- Top plate of a quadcopter's hub. It ties four arms together and carries the battery.
- Datum: the hub's centre. The arms lie at 45° to the flight direction.
- On each arm, M2.5 threads at 34.5 mm out, 8 mm to either side, and at 53.5 mm out, 11.5 mm to either side.
- Each arm's flat seat ends 60.3 mm out at a 1.2 mm step. An oval opening, 19 x 13.6 mm, lies in the seat 44 mm out.
- Pack on top, a lithium polymer one 46 mm wide, on a pad of solid rubber 4 mm thick that is notched round the screws' heads. It is held by a strap 24 x 1.8 mm that passes under the plate. A pack about 75 mm wide should fit too.
- A mast with its cable stands 67 mm ahead of the centre.
- Load: each arm pushes inward with about 36 N at full thrust.
- Outdoor use; 10,000 a year.

The plate works in compression between the arms and must stay flat under the pack. I take 1.6 mm FR4, drilled and routed like a circuit board. It is stiff and light, and a new outline needs no tool.

Each corner ends 60 mm out, 0.3 mm short of the arm's step. Between the corners the edges curve in to 45.5 mm, which saves weight and leaves room for the mast and its cable. Sixteen 2.8 mm holes take the M2.5 screws. Four of the heads lie under the 46 mm pack and stand 1.4 mm high; the 4 mm pad keeps the cells 2.6 mm above them, so the pack must never be strapped on without it.

The strap drops through slots 21.8 mm from the centre. They are 27.5 mm long for its 24 mm and 8.6 mm wide, so it can hang straight down the pack's sides. A second set at 38.3 mm serves the wider pack. That one lies over up to twelve heads, so it needs a 4 mm pad of its own width, cut out round them all. Both sets repeat on all four sides.

Ovals over the arms' own openings and a 28 mm centre hole save weight. Eight 3.2 mm holes complete the pattern.

The part in build123d (millimetres):

```python
"""Upper plate."""

import math
from build123d import *

NOSE = 225  # heading in the product's frame
ARM_HEADINGS = (180, 270, 0, 90)  # front right, front left, rear left, rear right
PLATE_T = 1.6
UPPER_HOLES = [(x, side * y) for x, y in ((34.5, 8), (53.5, 11.5)) for side in (1, -1)]
TOP_TIP, TOP_TIP_HALF, TOP_WAIST, TOP_HOLE_D = 60, 15.5, 45.5, 28
TOP_OVAL_X, TOP_OVAL = 43.3, (20, 10.5)
TOP_INNER_V, TOP_INNER, STRAP_SLOT_V, STRAP_SLOT = 21.8, (27.5, 8.6), 38.3, (28.5, 4.8)
TOP_SMALL_D, TOP_SMALL_R = 3.2, (23.7, 31)
M25_CLEAR = 2.8


def turned(point, angle):
    c, s = math.cos(math.radians(angle)), math.sin(math.radians(angle))
    return (point[0] * c - point[1] * s, point[0] * s + point[1] * c, *point[2:])


CORNERS = [heading - NOSE for heading in ARM_HEADINGS]  # the arms' headings on the airframe


def upper_plate_outline():
    with BuildSketch() as plate:
        with BuildLine():
            for corner in CORNERS:
                Line(turned((TOP_TIP, -TOP_TIP_HALF), corner), turned((TOP_TIP, TOP_TIP_HALF), corner))
                ThreePointArc(turned((TOP_TIP, TOP_TIP_HALF), corner), turned((TOP_WAIST, 0), corner + 45), turned((TOP_TIP, -TOP_TIP_HALF), corner + 90))
        make_face()
        fillet(plate.vertices(), 2)
        with PolarLocations(TOP_OVAL_X, 4, 45):
            SlotOverall(*TOP_OVAL, mode=Mode.SUBTRACT)
        for radius, size in ((TOP_INNER_V, TOP_INNER), (STRAP_SLOT_V, STRAP_SLOT)):
            with PolarLocations(radius, 4):
                SlotOverall(*size, rotation=90, mode=Mode.SUBTRACT)
        Circle(TOP_HOLE_D / 2, mode=Mode.SUBTRACT)
        for radius, start in zip(TOP_SMALL_R, (45, 0)):
            with PolarLocations(radius, 4, start):
                Circle(TOP_SMALL_D / 2, mode=Mode.SUBTRACT)
    return plate.sketch


def at_corners(places):
    return [turned(place, corner) for corner in CORNERS for place in places]


UPPER_PLATE_HOLES = at_corners(UPPER_HOLES)
outline = upper_plate_outline()
thickness = PLATE_T
holes = UPPER_PLATE_HOLES
diameter = M25_CLEAR

with BuildPart() as board:
    extrude(outline, thickness, dir=(0, 0, 1))
    if holes:
        with Locations(*holes):
            Hole(diameter / 2)

result = board.part
```
